The whole front of an IP65 home battery comes off for service, and this part is its outer shell, 10,000 a year. Its rim closes tightly on a flat steel frame, 539.2 mm wide and 486.2 mm high with 5.6 mm corners, whose front face is the datum; electronics reach 19.5 mm forward of it, and a display board on 16 mm posts hangs behind the front with cables passing between. A self-adhesive window, 36 x 120 x 1 mm with round ends, sits upright on the vertical centreline with its middle 375.6 mm above the frame's lower edge, and from that middle the lamps shine through a band from 25 mm below to 47.5 mm above, up to 6 mm wide, while a 12 mm push button sits 42 mm below; the shell stands in rain and takes knocks.

A shell 540 mm wide that must keep rain out should have no corner joints, so I draw it in one piece from 1.2 mm DC01. In 1.5 mm sheet it would weigh 0.8 kg more.

It stands 58.5 mm deep on the frame. The display board then hangs some 19 mm in front of the electronics, room for the cables. The face is flat over 400 mm, and the side bands fall back by 21 mm. A restrike brings the corners to 6 mm and the front edges to 3.6 mm.

The rim overhangs the frame by 0.4 mm all round, a step for the seam weld.

The window lies in a recess 1.5 mm deep, so its edge sits 0.5 mm below the face. Behind it, one slot of 8 x 76 mm serves all lamps and leaves 14 mm of steel on each side for the adhesive. The button has a 12.4 mm hole, which allows for the coating.

The model, in CadQuery:

```python
"""Front cover. X right, Y up from its mid-height, Z to the front.

The frame's front face lies on z = SHEET, and its lower edge on y = -243.1.
HEIGHT, SKIN_LOW and WINDOW_Z count from the module's underside, 3.4 mm below that edge.
"""

import math
import cadquery as cq

WIDTH = 540
HEIGHT = 490
SHEET = 1.5  # thickness of the frame, whose back lies on z = 0
SKIN_LOW = 3  # lower edge of all covers
SKIN_H, SKIN_MID = HEIGHT - SKIN_LOW, (HEIGHT + SKIN_LOW) / 2
COVER_T, COVER_DEEP = 1.2, 60
COVER_FLAT, COVER_SWEEP = 400, 21  # the side bands fall back from the flat middle
CREASE_R, CORNER_R, EDGE_R = 20, 6, 3.6
WINDOW_W = 36
WINDOW_H = 120
WINDOW_Z = 379
RECESS_DEEP, RECESS_SLOPE, RECESS_PLAY = 1.5, 4, 0.5
BUTTON_AT = (0, -42)
BUTTON_D = 12
GUIDE_Y = 11
BUTTON_HOLE_BARE = BUTTON_D + 0.4
LAMP_SLOT = (8, 76, 1.5)  # one opening in the steel for all lamps


def cover_body(inset=0, skirt=0):
    """The pan as a solid, inset from its outer face; its rim lies on the cover frame."""
    sweep = math.atan2(COVER_SWEEP, (WIDTH - COVER_FLAT) / 2)
    side, crease, face = WIDTH / 2 - inset, COVER_FLAT / 2 - inset * math.tan(sweep / 2), COVER_DEEP - inset
    rim, shoulder = SHEET - skirt, face - (side - crease) * math.tan(sweep)
    half = SKIN_H / 2 - inset

    def on_crest(e):
        c = e.Center()
        outer = abs(c.x) > side - CORNER_R or abs(c.y) > SKIN_H / 2 - CORNER_R
        return outer and e.BoundingBox().zmin > 2 * SHEET

    pan = (
        cq.Workplane("XZ", origin=(0, half, 0))
        .polyline([(-side, rim), (side, rim), (side, shoulder), (crease, face), (-crease, face), (-side, shoulder)])
        .close()
        .extrude(2 * half)
        .edges("|Y").edges(">Z").fillet(CREASE_R - inset)
        .edges("|Z").fillet(CORNER_R - inset)
        .edges().filter(on_crest).fillet(EDGE_R - inset)
    )

    low, high = RECESS_PLAY, RECESS_PLAY + RECESS_SLOPE
    recess = (
        cq.Workplane("XY", origin=(0, WINDOW_Z - SKIN_MID, face - RECESS_DEEP))
        .slot2D(WINDOW_H + 2 * low, WINDOW_W + 2 * low, 90)
        .workplane(offset=RECESS_DEEP)
        .slot2D(WINDOW_H + 2 * high, WINDOW_W + 2 * high, 90)
        .loft(ruled=True)
    )
    return pan.cut(recess)


window = cq.Workplane("XY", origin=(0, WINDOW_Z - SKIN_MID, 0))
lamp_slot = (
    window.center(0, GUIDE_Y)
    .rect(LAMP_SLOT[0], LAMP_SLOT[1])
    .extrude(COVER_DEEP)
    .edges("|Z").fillet(LAMP_SLOT[2])
)
button_hole = (
    cq.Workplane("XY", origin=(0, WINDOW_Z - SKIN_MID, 0))
    .center(*BUTTON_AT)
    .circle(BUTTON_HOLE_BARE / 2)
    .extrude(COVER_DEEP)
)

result = cover_body().cut(cover_body(COVER_T, 1)).cut(lamp_slot).cut(button_hole)
```
